Four guide rollers keep a stacker's fork carriage upright in its mast. Each turns on a pin that stands out of the carriage's side plate; design the pin. We need 800 a year.

Distances count from the side plate's outer face.
- The plate is 19 mm of weldable structural steel, bored 35 mm right through. Its back can be reached.
- The roller has a 30 mm bore and an inner ring 19 mm wide. Its rim is 24 mm wide, starts level with the ring, and must not rub on the plate.
- The rail's flanges begin at 6 mm and its web is at 31 mm.
- A plastic pad with a 20 mm stem, 10 long, sits in the pin's end. It slides on the web and takes the side thrust.

With the rated load on the forks each roller carries 13 kN, square to the pin. The roller must be replaceable; the pin needn't be. The carriage gets painted.

Since only the roller has to come off, the pin can be permanent. I turn it from S355, which welds well to the plate. Its shank is 34.95 mm across and 14 mm long, so in a 19 mm plate it leaves a 5 mm well at the back. The weld fills that well, away from the roller.

A 40 mm collar, 2.5 mm thick, stops against the plate's face. It sets the pin's depth and holds the rim off the plate. The seat beyond it is 29.99 mm for the bearing's ring, with a circlip groove beyond the ring. The seat is masked when the carriage is painted.

Rim and flange touch about 16 mm from the plate. At the step from collar to seat that is a lever of 13.8 mm: 13 kN x 13.8 / 2,648 mm³ = 68 MPa.

The pin ends 25.5 mm out, 5.5 mm short of the web. A 1 mm shim ring and the pad's 4.2 mm head take up that room but for 0.3 mm of play, which is set with the shim at assembly. The pad's stem sits in a socket 20 mm wide and 10 mm deep.

The part in OpenSCAD (millimetres):

```openscad
/* Roller pin. Its shank stands in the carriage cheek and is welded from behind */

$fn = 96;

ROLLER_RING = 19;
ROLLER_BORE = 30;
PIN_D = 35;
PIN_L = 14;
PIN_COLLAR = 2.5;
BOSS_D = 40;
PAD_STEM = 20;
PAD_L = 10;
CLIP_ROOT = 28.6;  // DIN 471: groove diameter
CLIP_WIDTH = 1.6;  // DIN 471: groove width
PIN_SEAT = PIN_COLLAR + ROLLER_RING;
PIN_END = PIN_SEAT + 4;
PIN_FIT = ROLLER_BORE - 0.01;
SHANK_R = (PIN_D - 0.05) / 2;
SHANK_CHAMFER = 1;
END_CHAMFER = 0.8;
eps = 0.01;

PIN_PROFILE = [
    [0, -PIN_L],
    [SHANK_R - SHANK_CHAMFER, -PIN_L],
    [SHANK_R, -PIN_L + SHANK_CHAMFER],
    [SHANK_R, 0],
    [BOSS_D / 2, 0],
    [BOSS_D / 2, PIN_COLLAR],
    [PIN_FIT / 2, PIN_COLLAR],
    [PIN_FIT / 2, PIN_END - END_CHAMFER],
    [PIN_FIT / 2 - END_CHAMFER, PIN_END],
    [0, PIN_END]
];


module groove(root, z, width, top = BOSS_D) {
    rotate_extrude()
        translate([root / 2, z])
            square([(top - root) / 2, width]);
}


// A blind hole down from the origin.
module hole(d, depth) {
    translate([0, 0, -depth])
        cylinder(d = d, h = depth + eps);
}


// A chamfer of 0.5 on the mouth of a bore that goes down from the origin.
module lead_in(d) {
    translate([0, 0, -1])
        cylinder(r1 = d / 2 - 0.5, r2 = d / 2 + 0.5 + eps, h = 1 + eps);
}


// The circlip's groove and the thrust pad's socket, on a roller's pin along z.
module pin_end() {
    groove(CLIP_ROOT, PIN_SEAT, CLIP_WIDTH);
    translate([0, 0, PIN_END]) {
        hole(PAD_STEM, PAD_L);
        lead_in(PAD_STEM);
    }
}


difference() {
    rotate_extrude()
        polygon(PIN_PROFILE);
    pin_end();
}
```
